- Sits at each end of a servo motor's rotor, spaces one row of magnets round the core while their glue sets, and stops the row endways.
- Core: steel, 28 mm across. In each end face is a hole 2.5 across and 3 deep, 11.5 from the axis, in line with the middle of one magnet. The part is glued to this face.
- Magnets: six to a row, every 60°, each 53° wide and 25 long, from 14.03 to 16.7 mm radius.
- The shaft through it is 17 mm across at one end and 14.2 at the other.
- The rotor is balanced by adding putty at both ends, and it must stay put at 4,000 rpm.
- The rotor passes through a 35 mm bore; 10 mm is free beyond each end of the core.
- Heat up to about 100 °C. 12,000 a year.

One moulding serves both ends: the hole in the core sets its angle, so the part needs no left and right version. Glass-filled PBT stands the heat and does not disturb the magnets' field.

The flat ring is 1.6 mm thick and 33.4 mm across, as large as the magnets, so it covers their ends yet passes the bore. Its 19 mm hole clears the thicker shaft by 1 mm all round.

Six fingers reach 6 mm into the 7° gaps between magnets. They widen outward as the gaps do, with 0.04 mm of play per side, and stay below the magnets' outer face. A 2.45 mm peg, 2.5 mm long, enters the core's hole without touching its floor.

On the outer face stands a rim 2 mm high. Putty lies inside it, so spinning presses the putty against the rim. The mould parts on the face that rests on the core, with fingers and peg in one half.

The model, in FreeCAD:

```python
"""Magnet cage. End ring of a row of magnets: its fingers space them, and its rim holds the balancing putty. z = 0 lies on the core."""

import math
import FreeCAD as App
import Part
from FreeCAD import Vector

POLES = 6
MAGNET_ARC = 53
MAGNET_D = 33.4
ROTOR_CORE_D = 28
CAGE_BORE, CAGE_T, CAGE_RIM, CAGE_FINGER, CAGE_PLAY = 19, 1.6, (1.4, 2), (2.2, 6), 0.04  # rim and fingers: thickness and height
PEG_D = 2.45
PEG_L = 2.5
PEG_R = 11.5


def slope(run, angle):
    return run * math.tan(math.radians(angle))


r, half_gap = MAGNET_D / 2, (360 / POLES - MAGNET_ARC) / 2
inner = ROTOR_CORE_D / 2 + CAGE_PLAY


def finger_outline(z, inset):
    """The outline of the finger along +x at height z, with all its sides moved in by inset."""
    x1, x2 = inner + inset, inner + CAGE_FINGER[0] - inset
    side_inset = CAGE_PLAY + inset / math.cos(math.radians(half_gap))
    y1, y2 = slope(x1, half_gap) - side_inset, slope(x2, half_gap) - side_inset
    return Part.makePolygon([Vector(x1, -y1, z), Vector(x2, -y2, z), Vector(x2, y2, z), Vector(x1, y1, z), Vector(x1, -y1, z)])


finger = Part.makeLoft([finger_outline(0, 0), finger_outline(-CAGE_FINGER[1], slope(CAGE_FINGER[1], 0.6))], True, True)
fingers = [finger.rotated(Vector(0, 0, 0), Vector(0, 0, 1), (i + 0.5) * 360 / POLES) for i in range(POLES)]

top = CAGE_T + CAGE_RIM[1]
bore = Part.makeCone(CAGE_BORE / 2, CAGE_BORE / 2 + 0.05, CAGE_T)
recess = Part.makeCone(r - CAGE_RIM[0], r - CAGE_RIM[0] + 0.1, CAGE_RIM[1], Vector(0, 0, CAGE_T))
recess = recess.makeFillet(0.5, [e for e in recess.Edges if abs(e.CenterOfMass.z - CAGE_T) < 1e-4])
ring = Part.makeCone(r, r - 0.1, top).cut(bore).cut(recess)

peg = Part.makeCone(PEG_D / 2 - 0.03, PEG_D / 2, PEG_L - 0.4, Vector(PEG_R, 0, 0.4 - PEG_L))
peg_tip = Part.makeCone(PEG_D / 2 - 0.4, PEG_D / 2 - 0.03, 0.4, Vector(PEG_R, 0, -PEG_L))

result = ring.multiFuse(fingers + [peg, peg_tip]).removeSplitter()
Part.show(result)
```
